Datum: the point of a foot plate below the ankle.
- Covers the top of a gait trainer's foot plate, under the patient's shoe.
- Plate: 105 mm wide, from 135 mm ahead to 75 mm behind, corner radius 22 mm. Between 88 mm ahead and 31 mm behind it narrows to 90 mm, where a strap and a bracket pass up its sides.
- Two force sensors, 25 mm across and 0.6 mm thick, lie on the plate 110 mm ahead and 45 mm behind. They must feel the foot and be protected from the shoe. Their leads lie sunk in the plate.
- Two countersunk M4 screws, ±7 mm from the middle and 60 mm ahead, heads 9 mm across, are undone whenever the strap is washed.
- Up to 930 N on one foot; no slipping; wiped clean.
- 200 a year.

The shoe has to grip, and the sensors under it need a soft, even push. Rubber sheet does both. At 2 mm it is more than three times the sensors' thickness, so it can lie over them without a pocket, and it adds little height under the foot.

The outline is the plate's own, including the 90 mm waist. No bare metal shows at the edge, and nothing stands out into the strap's or the bracket's way. It is cut flat from sheet in one pass and bonded down over the sensors and their leads, which shields them from wiping.

Bonding would bury the strap's screws. Two 10 mm holes over them let the key in and the 9 mm heads out, so the strap comes off while the insole stays. The sheet is otherwise unbroken. The outline is the same left and right, so one pattern serves both feet.

CAD program (FreeCAD, mm):

```python
"""Insole. Bonded over sensors and leads; a key reaches the instep strap's screws through it."""

import FreeCAD as App
import Part
from FreeCAD import Vector

STRAP_W = 50
STRAP_SCREWS = 14
ANKLE_W = 56
STIRRUP_T = 6
STIRRUP_MID = -7
STIRRUP_R = 13.5
FOOT_W = 105
FOOT_R = 22
TOE = 135
HEEL = 75
FOOT_IN = 68.5
INSTEP_Y = -60
INSOLE_T = 2


def pair(span, x=0):
    return [(x - span / 2, 0), (x + span / 2, 0)]


STIRRUP_Z = STIRRUP_MID + STIRRUP_T / 2  # its outer face
STIRRUP_TAB = FOOT_IN + STIRRUP_Z - STIRRUP_T - STIRRUP_R  # from the bend to the foot's middle


def rounded_rectangle(x, y, width, height, radius):
    """Face centred on (x, y)."""
    dx, dy = width / 2 - radius, height / 2 - radius
    corners = [(dx, dy, 0), (-dx, dy, 90), (-dx, -dy, 180), (dx, -dy, 270)]
    arcs = [
        Part.makeCircle(radius, Vector(x + cx, y + cy, 0), Vector(0, 0, 1), angle, angle + 90)
        for cx, cy, angle in corners
    ]
    edges = []
    for a, b in zip(arcs, arcs[1:] + arcs[:1]):
        edges += [a, Part.makeLine(a.Vertexes[-1].Point, b.Vertexes[0].Point)]
    return Part.Face(Part.Wire(edges))


def sole_outline():
    outline = rounded_rectangle(0, (HEEL - TOE) / 2, FOOT_W, TOE + HEEL, FOOT_R)
    start, end = INSTEP_Y - STRAP_W / 2, ANKLE_W / 2
    for s in (-1, 1):
        # waist for the instep strap and the stirrup's bend
        outline = outline.cut(
            rounded_rectangle(s * (STIRRUP_TAB + 10), (start + end) / 2, 20, end - start + 6, 3)
        )
    return outline.Faces[0]


INSTEP_SCREWS = [(x, INSTEP_Y) for x, _ in pair(STRAP_SCREWS)]

insole = sole_outline().extrude(Vector(0, 0, INSOLE_T))
for x, y in INSTEP_SCREWS:
    insole = insole.cut(Part.makeCylinder(10 / 2, INSOLE_T + 2, Vector(x, y, -1)))

result = insole
Part.show(result)
```
